- Front and top member of a tow tractor's cab door; the latch hangs on it.
- Datum: the front pillar's rear face, low down, and the floor.
- Door opening: the pillar rises plumb to 1,011 high, then leans back 20° to the level top edge, 2,050 high. Both corners are rounded to a radius of 300. The heights are those of the sharp corners, and the upper one would lie 378 behind the datum.
- The door's hinge post, 25 mm square tube, has its front face 968 behind. The door's foot starts 476 high.
- A 2 mm outer skin is welded on.
- Latch: two M6 screws, 48 apart along the pillar, centred 67 behind and 1,105 high, put in from the rear with no access inside.
- Load: 200 N outward on the door's edge, as far as 785 up the slope from the latch.
- 200 a year, for left and right doors.

Following the opening in one piece avoids a welded corner just where a leaning driver loads the door. The bow is 25 × 25 × 2.5 tube in S235, the same size as the hinge post, bent twice on a centreline radius of 281.5: 20° at the pillar's knee and 70° at the top.

That line keeps 6 mm from the pillar and the top edge all the way, enough for a weldment that comes out 3 mm off.

Without help from the skin, 200 N × 785 mm = 157 N m. At the latch's holes the tube's section modulus is about 1,440 mm³, so it sees 109 MPa.

Two 9 mm holes in the rear wall take M6 rivet nuts, as nobody can hold a nut inside a tube. They lie on a straight stretch above the knee, so the latch sits flat. Both are on the tube's middle line, and the same bow therefore fits either door.

CAD program (build123d, mm):

```python
"""Door bow, drawn in its place in the left door.

x points to the tractor's left, the nose toward -y; the origin is on the floor under the rear axle.
The brief's datum, the front pillar's rear face, lies at y = -1190.
"""

import math
from build123d import *

DOWN = (0, 0, -1)
FRONT = (0, -1, 0)
BACK = (0, 1, 0)
LEFT = (1, 0, 0)
SIDES = (1, -1)
CUT = Mode.SUBTRACT


def sin(angle):
    return math.sin(math.radians(angle))


def cos(angle):
    return math.cos(math.radians(angle))


def tan(angle):
    return math.tan(math.radians(angle))


def facing(point, way):
    """A place whose z axis points that way: the seat of a screw's head."""
    return Plane(origin=point, z_dir=way).location


def sunk(places, depth):
    return [place * Pos(0, 0, -depth) for place in places]


def four(a, b):
    return [(i * a, j * b) for i in SIDES for j in SIDES]


BELLY, FLOOR, REAR_DECK, TAIL = 100, 430, 460, 355
PLATE_T = 15
BAY_FRONT = -705
BAY_REAR = -275
PAD_SQUEEZE = 1
BAY_Y = (BAY_FRONT + BAY_REAR) / 2
COWL_T = 3
HOOP, HOOP_WALL, TUBE_R, HOOP_X, HOOP_R = 50, 3, 4, 530, 350
PILLAR_Y, KNEE, LEAN, ROOF = -1240, 1020, 20, 2100
CAB_OUT = HOOP_X + HOOP / 2
BROW_Y = PILLAR_Y + (ROOF - KNEE) * tan(LEAN)
SILL_WALL = 4
CROSS_D = 40
ROOF_T = 2
ROOF_SUNK = 3
ROOF_R = HOOP_R - ROOF_SUNK
TRIM_S = 114
TRIM_T = 3
TRIM_SCREW_X = 307
WALL_T, WALL_RAIL_Z, WALL_SCREW_X = 2, (490, 1093, 1678), (-440, -150, 150, 440)
ROOF_RAIL_Y, HOOD_RAIL_ANGLE = (-560, -40), 46
PAD_T = 6
SILL_BRACKET = (40, 25, 2.5, 60)
PAD_GAP = PAD_T - PAD_SQUEEZE
SILL_MOUNT = (9, 13, 19, SILL_BRACKET[2], 24, 5, 1, PAD_GAP)
SILL_BRACKET_Y = (-745, -250)
SCREEN = Plane((0, PILLAR_Y, KNEE), x_dir=LEFT, z_dir=(0, -cos(LEAN), sin(LEAN))).location
BROW = Pos(0, BROW_Y + HOOP_R * tan((90 - LEAN) / 2), ROOF - HOOP_R)  # centre of the roof's front curve
SEAL_T = 16
SEAL_SQUEEZE = 4
SKIN_IN = CAB_OUT + SEAL_T - SEAL_SQUEEZE
FRAME, FRAME_WALL, FRAME_R, FRAME_INSET, FRAME_FOOT = 25, 2.5, 3, 56, 476
FRAME_X = SKIN_IN - FRAME / 2
HINGE_Y = -189
DOOR_POST_Y = HINGE_Y - 20.5
STRAP_Z = (672, 1691)
LOCK_Y = -140
HANDLE_Y = -1105
HANDLE_Z = 1098
HANDLE_AXIS = (SCREEN.inverse() * Pos(0, HANDLE_Y, HANDLE_Z)).position
BOW_IN, BOW_BACK = SKIN_IN - FRAME - HOOP_X, FRAME_INSET + FRAME - HOOP
LATCH_FLANGE_T = 3
LATCH_PITCH = 24
STRIKER_T = 5
SWITCH_S = 200
SWITCH_PITCH = 20
SHEET_T = 2
POD_PITCH = 48
POD_S = 277
POD_Y = -405
POD_Z = 1222
CAMERA_Y = -1105
CAMERA_Z = (1467, 1575)
CAMERA_S = [(CAMERA_Y - PILLAR_Y) * sin(LEAN) + (z - KNEE) * cos(LEAN) for z in CAMERA_Z]
CAMERA_EAR = 13
HOOD_PLATE_T = 3
HOOD_SCREW_X = 28
SHELF_T = 3
SHELF_Z = 2141
LIDAR_Y = -762
WIPER_X = -301
WIPER_S = 899
WIPER_PITCH = 48
POD_FLOORS = [*[SCREEN * Pos(s * HOOP_X, POD_S, 0) * Rot(0, 0, 90 + 90 * s) for s in SIDES], *[Plane((s * HOOP_X, TAIL, POD_Z), x_dir=(s, 0, 0), z_dir=BACK).location for s in SIDES]]
FRONT_PODS = [floor * Pos(0, 0, SHEET_T) * Rot(0, 0, 180) for floor in POD_FLOORS[:2]]
ROOF_PODS = [Pos(s * HOOP_X, POD_Y, ROOF) * Rot(0, 0, 90 - 90 * s) for s in SIDES]
REAR_PODS = sunk(POD_FLOORS[2:], -SHEET_T)
WIPER = SCREEN * Pos(WIPER_X, WIPER_S, 0)
HEADER_N = ROOF_SUNK + ROOF_T + 0.1  # the header's face lies this far behind the pillars'
HOOD_RAIL = BROW * Rot(HOOD_RAIL_ANGLE, 0, 0) * Pos(0, 0, ROOF_R)
TOWER_T = 4
TOWER_TOP = 830
COLUMN_X = 85
COLUMN_Y = -1169
COLUMN_TILT = 25
COLUMN_TUBE = (60, 40, 3)
SHROUD_SCREW_L = (150, 320, 390, 530)
COLUMN = Pos(COLUMN_X, COLUMN_Y, TOWER_TOP) * Rot(-COLUMN_TILT, 0, 0)
SEAT_HOOD_HALF = 490
SEAT_HOOD = ((-708, FLOOR), (-662, 875), (-185, 875), (-115, REAR_DECK))
HATCH = (-620, -215, 475, 803)
BOX_HALF = 485
BOX_Y = (55, 295)
BOX_TOP = 755
BOX_HATCH = (80, 228, 478, 735)
DISPLAY = Pos(10, -1040, TOWER_TOP)
CONSOLE = Pos(-340, -500, SEAT_HOOD[1][1])
CONSOLE_SIZE = (150, 230, 110)
HOOD_FRONT = Plane((0, *SEAT_HOOD[0]), x_dir=LEFT, z_dir=(0, SEAT_HOOD[0][1] - SEAT_HOOD[1][1], SEAT_HOOD[1][0] - SEAT_HOOD[0][0]))
CHARGER, CHARGER_HOLES = HOOD_FRONT.location * Pos(-410, 85, 0), ((0, 44), (0, -44))
BATTERY_SIZE = (840, 370, 265)
BATTERY_RAIL = (60, 30)
BATTERY = Pos(0, BAY_Y, BELLY + PLATE_T + BATTERY_RAIL[1])
FUSE_WELL, FUSE_WELL_SIZE = (-340, 130), (92, 44, 31)  # the main fuse lies in the battery's top, beside its plus pole
TRAY_T = 8
SHELF_TRAY_T = 8
PILLAR_L = 165
TRAY_Z = REAR_DECK + TRAY_T
UPPER_Z = TRAY_Z + PILLAR_L + SHELF_TRAY_T
ROOF_UNITS = Pos(0, ROOF_RAIL_Y[1], ROOF - ROOF_SUNK - ROOF_T - CROSS_D) * Rot(0, 0, -90) * Rot(0, 180, 0)
UNITS = {
    "Main fuse": (BATTERY * Pos(*FUSE_WELL, BATTERY_SIZE[2] - FUSE_WELL_SIZE[2]) * Rot(0, 0, 90), 84, 36, 35, ((0, 2, 30, 16),)),
    "Distribution block": (Pos(270, 115, TRAY_Z), 84, 50, 35, ((8, 2, 30, 16), (-15, 3, 18, 11))),
    "Contactor": (Pos(270, 215, TRAY_Z), 96, 50, 70, ((8, 2, 34, 16), (-15, 2, 34, 9))),
    "Inverter": (Pos(125, 175, TRAY_Z), 210, 200, 65, ((0, 5, 30, 16), (-75, 4, 44, 11), (65, 1, 0, 11))),
    "Converter": (Pos(-135, 175, TRAY_Z), 190, 80, 55, ((0, 2, 110, 11),)),
    "Steering drive": (Pos(-240, 175, TRAY_Z), 170, 80, 45, ((0, 4, 36, 14),)),
    "Computer": (Pos(-190, 175, UPPER_Z), 200, 190, 50, ((70, 3, 45, 11), (-70, 2, 60, 11), (0, 2, 60, 11))),
    "Network switch": (Pos(-40, 140, UPPER_Z), 140, 50, 35, ((0, 3, 30, 11),)),
    "Inertial sensor": (Pos(-40, 250, UPPER_Z), 60, 40, 22, ((0, 1, 0, 11),)),
    "Safety controller": (Pos(55, 175, UPPER_Z), 170, 110, 40, (*[(x, 5, 28, 12) for x in (36, 0, -36)], (-18, 1, 0, 12))),
    "Front junction box": (Pos(130, -1320, FLOOR) * Rot(0, 0, -90), 190, 60, 25, ((14, 6, 26, 12), (-14, 5, 26, 12))),
    "Horn": (Pos(-430, -900, FLOOR - PLATE_T) * Rot(0, 180, 0), 76, 56, 45, ((0, 1, 0, 11),)),
    "Roof junction box": (ROOF_UNITS * Pos(0, -130, 0), 190, 60, 25, ((14, 6, 26, 12), (-14, 6, 26, 12))),
    "Roof switch": (ROOF_UNITS * Pos(0, 130, 0), 190, 60, 35, ((0, 5, 30, 12),)),
}
UNIT_FOOT = 4


def unit_holes(name):
    _, length, width, _, _ = UNITS[name]
    return [(x, s * (length / 2 - 7)) for x in ((0,) if width <= 60 else (width / 2 - 10, 10 - width / 2)) for s in SIDES]


def unit_screws(*names):
    return [UNITS[name][0] * Pos(x, y, UNIT_FOOT) for name in names for x, y in unit_holes(name)]


def behind_pillars(along):
    """On the front pillars' rear faces, with x out of the cab."""
    return [Plane((SCREEN * Pos(s * HOOP_X, along, -HOOP)).position, x_dir=(s, 0, 0), z_dir=(0, cos(LEAN), -sin(LEAN))).location for s in SIDES]


COWL_SCREWS = [facing((s * HOOP_X, PILLAR_Y - 2 * COWL_T, z), FRONT) for s in SIDES for z in (598, 800)]
ROOF_BOX_SCREWS = unit_screws("Roof junction box", "Roof switch")
CONSOLE_SCREWS = [CONSOLE * Pos(x, y, SHEET_T) for x, y in four(CONSOLE_SIZE[0] / 2 + 14, 80)]
CHARGER_SCREWS = [CHARGER * Pos(x, y, 4) for x, y in CHARGER_HOLES]
SHROUD_SCREWS = [COLUMN * facing((s * (COLUMN_TUBE[0] / 2 + 5), 0, along), (s, 0, 0)) for along in SHROUD_SCREW_L for s in SIDES]
DISPLAY_SCREWS = [DISPLAY * Pos(s * 45, 20, 4) for s in SIDES]
HATCH_SCREWS = [facing((s * (SEAT_HOOD_HALF + SHEET_T), y, HATCH[2] + 14), (s, 0, 0)) for s in SIDES for y in (HATCH[0] + 40, HATCH[1] - 40)]
BOX_HATCH_SCREWS = [facing((s * (BOX_HALF + SHEET_T), y, BOX_HATCH[2] + 12), (s, 0, 0)) for s in SIDES for y in (BOX_HATCH[0] + 25, BOX_HATCH[1] - 25)]
LID_SCREWS = [Pos(s * 200, BOX_Y[1] - 20, BOX_TOP) for s in SIDES]
SILL_MOUNTS = [Pos(s * HOOP_X, y, FLOOR - PAD_GAP) * Rot(0, 0, 90 - 90 * s) for s in SIDES for y in SILL_BRACKET_Y]
SILL_SCREWS = [mount * facing((0, 0, -SILL_BRACKET[2] - SILL_MOUNT[5] - 2), DOWN) for mount in SILL_MOUNTS]
TRIM_SCREWS = [SCREEN * Pos(x, TRIM_S, TRIM_T) for x in (HOOP_X, TRIM_SCREW_X, -TRIM_SCREW_X, -HOOP_X)]
WALL_Y = TAIL - ROOF_SUNK - ROOF_T
WALL_SCREWS = [facing((x, WALL_Y + WALL_T, z), BACK) for z in WALL_RAIL_Z for x in WALL_SCREW_X]
STOP_POD_SCREWS, ROOF_POD_SCREWS = ([pod * Pos(0, s * POD_PITCH, SHEET_T) for pod in pods for s in SIDES] for pods in (FRONT_PODS + REAR_PODS, ROOF_PODS))
BRACKET_SCREWS = [SCREEN * Pos(s * HOOP_X, along, SHEET_T) for s in SIDES for along in (CAMERA_S[0] - CAMERA_EAR, CAMERA_S[1] + CAMERA_EAR)]
HOOD_SCREWS = [HOOD_RAIL * Pos(s * HOOD_SCREW_X, 0, HOOD_PLATE_T) for s in SIDES]
LIDAR = Pos(0, LIDAR_Y, SHELF_Z)
LIDAR_SCREWS = [LIDAR * Pos(x, y, 4) for x, y in four(40, 22)]
WIPER_SCREW, WIPER_NUT = (WIPER * facing((s * WIPER_PITCH, 0, -HEADER_N - CROSS_D - 4), DOWN) for s in SIDES)
STRAP_SCREWS = [facing((s * HOOP_X, TAIL + 5, z + k * 20), BACK) for s in SIDES for z in STRAP_Z for k in SIDES]
LUG_SCREWS = [facing((s * HOOP_X, LOCK_Y, ROOF - HOOP - 6), DOWN) for s in SIDES]
LATCHES, DOOR_SWITCHES = behind_pillars(HANDLE_AXIS.Y), behind_pillars(SWITCH_S)
LATCH_SCREWS = [latch * Pos(BOW_IN + FRAME / 2, s * LATCH_PITCH, BOW_BACK + LATCH_FLANGE_T) for latch in LATCHES for s in SIDES]
STRIKER_SCREWS = [latch * Pos(0, s * LATCH_PITCH, STRIKER_T) for latch in LATCHES for s in SIDES]
SWITCH_SCREWS = [switch * Pos(0, s * SWITCH_PITCH, UNIT_FOOT) for switch in DOOR_SWITCHES for s in SIDES]
RIVET_HOLE = {4: 6, 5: 7, 6: 9, 8: 11}


def seats(host, screws, clamped):
    """On the wall under what these screws clamp. A host without its number is the copy on that side."""
    return [(host if "-" in host else f"{host}-{1 + (p.position.X < 0)}", p) for p in sunk(screws, clamped)]


RIVET_NUTS = {
    "Rivet nut M4": (4, SHELF_T, [*seats("Lidar shelf-1", LIDAR_SCREWS, 4), *seats("Hoop", SWITCH_SCREWS, UNIT_FOOT)]),
    "Rivet nut M5": (5, HOOP_WALL, [*seats("Hoop", TRIM_SCREWS[::3], TRIM_T), *seats("Hoop", STOP_POD_SCREWS, 2 * SHEET_T),
                                    *seats("Hoop", ROOF_POD_SCREWS + BRACKET_SCREWS, SHEET_T), *seats("Screen rail-1", TRIM_SCREWS[1:3], TRIM_T),
                                    *seats("Roof rail-2", ROOF_BOX_SCREWS, UNIT_FOOT), *seats("Seat hood side", HATCH_SCREWS, SHEET_T), *seats("Column tube-1", SHROUD_SCREWS, 5),
                                    *seats("Rear box side", BOX_HATCH_SCREWS, SHEET_T), *seats("Rear box back-1", LID_SCREWS, SHEET_T),
                                    *seats("Seat hood-1", CONSOLE_SCREWS, SHEET_T), *seats("Seat hood-1", CHARGER_SCREWS, 4)]),
    "Long rivet nut M5": (5, TOWER_T, seats("Steering tower-1", DISPLAY_SCREWS, 4)),
    "Rivet nut M6": (6, HOOP_WALL, [*seats("Hoop", COWL_SCREWS, 2 * COWL_T), *seats("Hoop", STRAP_SCREWS, 5), *seats("Hoop", LUG_SCREWS, FRAME_INSET - HOOP), *seats("Header-1", [WIPER_SCREW], 4),
                                    *seats("Hoop", STRIKER_SCREWS, STRIKER_T), *seats("Hood rail-1", HOOD_SCREWS, HOOD_PLATE_T + ROOF_T + 0.2),
                                    *[seat for k in range(3) for seat in seats(f"Wall rail-{k + 1}", WALL_SCREWS[4 * k:4 * k + 4], WALL_T)]]),
    "Short rivet nut M6": (6, FRAME_WALL, seats("Door bow", LATCH_SCREWS, LATCH_FLANGE_T)),
    "Long rivet nut M8": (8, SILL_WALL, seats("Sill", SILL_SCREWS, SILL_BRACKET[2] + SILL_MOUNT[5] + 2 + PAD_GAP)),
}


def at_x(x):
    return Plane.YZ.offset(x)


def tube(w, h, wall, radius=TUBE_R):
    with BuildSketch() as sketch:
        RectangleRounded(w, h, radius)
        RectangleRounded(w - 2 * wall, h - 2 * wall, max(radius - wall, 0.5), mode=CUT)
    return sketch.sketch


def drill(places, d, depth):
    with Locations(*places):
        Hole(d / 2, depth)


def rivet_holes(host, origin=Pos()):
    for d, wall, nuts in RIVET_NUTS.values():
        if places := [origin.inverse() * place for name, place in nuts if name == host]:
            drill(places, RIVET_HOLE[d], wall + 1)


def hoop_corners(inset, foot):
    """The cab's side outline, so far inside the hoop's outer face."""
    r = HOOP_R - inset
    return [(PILLAR_Y + inset, foot), (PILLAR_Y + inset, KNEE - inset * tan(LEAN / 2), r),
            (BROW_Y + inset * tan((90 - LEAN) / 2), ROOF - inset, r), (TAIL - inset, ROOF - inset, r), (TAIL - inset, foot)]


def bow_line():
    foot, knee, brow = (corner[:2] for corner in hoop_corners(FRAME_INSET + FRAME / 2, FRAME_FOOT)[:3])
    return [foot, knee, brow, (DOOR_POST_Y - FRAME / 2, brow[1])]


def frame_tube():
    return tube(FRAME, FRAME, FRAME_WALL, FRAME_R)


with BuildPart() as bow:
    with BuildLine(at_x(FRAME_X)) as path:
        FilletPolyline(*bow_line(), radius=HOOP_R - FRAME_INSET - FRAME / 2)
    sweep(Pos(FRAME_X, *bow_line()[0]) * frame_tube(), path.wire())
    rivet_holes("Door bow-1")

result = bow.part
```
